- The paint outlet of a spray gun: it meters paint, seats the needle, centres the air cap and passes the centre air.
- Datum: floor of the head's recess, distances forward.
- Head: thread M10 x 1 running 12.5 mm back; 118 degree cone seat, 12.8 mm across at the datum.
- Sealing ring: its soft lip, 18.6 to 20 mm across, reaches 2.6 mm unloaded and needs 0.3 mm of bend. Centre air arrives inside it.
- Air cap: 90 degree internal cone, 22 mm across at 4 mm and 20 mm at 5 mm; 3 mm centre hole from 10.7 to 12 mm.
- Centre air leaves the cap through 2.7 mm² in all.
- Needle when shut: 3 mm shank, 60 degree cone starting at 8.8 mm, then a pin tapering from 1.4 to 0.8 mm and ending at 12.8 mm.
- Paint: at least 200 ml/min from about 2 kPa.
- Paint and thinner; renewed with a spanner.
- 50,000 a year.

Everything here must run true to one axis, so I turn the nozzle from free-cutting brass bar and cut the needle's seat last.

A 1.5 mm orifice clears the 1.4 mm pin and passes 200 ml/min at 1.9 m/s. The speed alone takes about 2 kPa, which is all there is. Paint thinned to 30 mPa·s loses about 2 kPa more to friction in the 2.4 mm long orifice, so from 2 kPa alone the nozzle misses its 200 ml/min and passes less than 130. The centre air's suction at the tip has to add at least the missing 2 kPa; measure it on a spraying gun before the nozzle goes into production. The 60 degree seat meets it at 10.1 mm, where the needle's cone is 1.5 mm across. The tip is 2.5 mm outside, leaving an air gap of 0.25 mm a side in the cap's hole, and it ends at 12.5 mm, 0.5 mm proud of the cap.

The flange carries the cap's 90 degree cone, so cap and tip share one centre. Its rear face at 2.3 mm bends the ring's lip by 0.3 mm. Six 2 mm holes on an 8 mm radius lie inside that lip. Their 18.8 mm² is seven times the outlet area, so they hardly throttle the air.

At the back a 118 degree cone seals metal on metal in the head, with no gasket for thinner to attack. Two flats, 10 mm apart, take the spanner.

The model, in FreeCAD:

```python
"""Nozzle."""

from math import radians, tan

import FreeCAD as App
import Part
from FreeCAD import Vector

M10_D, M10_PITCH = 10, 1
RELIEF = 1.5
POINT = 0.3
SEAT_SLOPE = 2 * tan(radians(30))  # diameter per length of a 60 degree seat
HEAD_FRONT = -35.5
RING_SEAT = (23.4, 3)
NOZZLE_SEAT_D = 12.8
ORIFICE = 1.5
ORIFICE_LENGTH = 2.4
TIP_D = 2.5
TIP_PROUD = 0.5
NOZZLE_FLATS = 10
NOZZLE_HOLES = (6, 2, 8)  # count, diameter, radius
NOZZLE_X = HEAD_FRONT + RING_SEAT[1]
CAP_X = -36.5
CAP_FACE = 8


def turned(profile):
    """A solid about z inside a profile of (diameter, z)."""
    points = [(0, profile[0][1])] + [(d / 2, z) for d, z in profile] + [(0, profile[-1][1])]
    wire = Part.makePolygon([Vector(0, r, z) for r, z in points + points[:1]])
    return Part.Face(wire).revolve(Vector(0, 0, 0), Vector(0, 0, 1), 360)


def stud(d, pitch, shoulder, tip, relief):
    """Profile of a male thread pointing down, with its relief and chamfer, in rising z."""
    neck, start, edge = d - 1.5 * pitch, shoulder - relief, 0.7 * pitch
    return [(d - 2 * edge, tip), (d, tip + edge), (d, start), (neck, start), (neck, shoulder)]


CAP_SEAT = 20
NOZZLE_TIP, NOZZLE_CONE = NOZZLE_X - CAP_X + CAP_FACE + TIP_PROUD, NOZZLE_X - CAP_X + 1
NOZZLE_FLANGE, NOZZLE_NUT, NOZZLE_SEAT = NOZZLE_CONE - 2.7, NOZZLE_CONE + 3, NOZZLE_TIP - ORIFICE_LENGTH
NOZZLE_THREAD = stud(M10_D, M10_PITCH, POINT * (M10_D - NOZZLE_SEAT_D), -11, RELIEF)
NOZZLE = NOZZLE_THREAD + [
    (M10_D, NOZZLE_THREAD[-1][1]),
    (13.4, POINT * (13.4 - NOZZLE_SEAT_D)),
    (13.4, NOZZLE_FLANGE),
    (CAP_SEAT + 3, NOZZLE_FLANGE),
    (CAP_SEAT + 3, NOZZLE_CONE - 1.5),
    (CAP_SEAT, NOZZLE_CONE),
    (12, NOZZLE_CONE),
    (12, NOZZLE_NUT),
    (9, NOZZLE_NUT),
    (TIP_D, NOZZLE_TIP - 2.1),
    (TIP_D, NOZZLE_TIP),
]
SEAT_MOUTH = (4, NOZZLE_SEAT - (4 - ORIFICE) / SEAT_SLOPE)  # of the needle's 60 degree seat
NOZZLE_BORE = [(5, NOZZLE[0][1]), (5, SEAT_MOUTH[1] - POINT), SEAT_MOUTH, (ORIFICE, NOZZLE_SEAT), (ORIFICE, NOZZLE_TIP)]

count, d, radius = NOZZLE_HOLES
flats = [
    Part.makeBox(14, 4, NOZZLE_NUT, Vector(-7, y, NOZZLE_CONE))
    for y in (-NOZZLE_FLATS / 2 - 4, NOZZLE_FLATS / 2)
]
hole = Part.makeCylinder(d / 2, NOZZLE_TIP, Vector(radius, 0, 0))
holes = [hole.rotated(Vector(0, 0, 0), Vector(0, 0, 1), i * 360 / count) for i in range(count)]

result = turned(NOZZLE).cut(turned(NOZZLE_BORE)).cut(flats).cut(holes).removeSplitter()
Part.show(result)
```
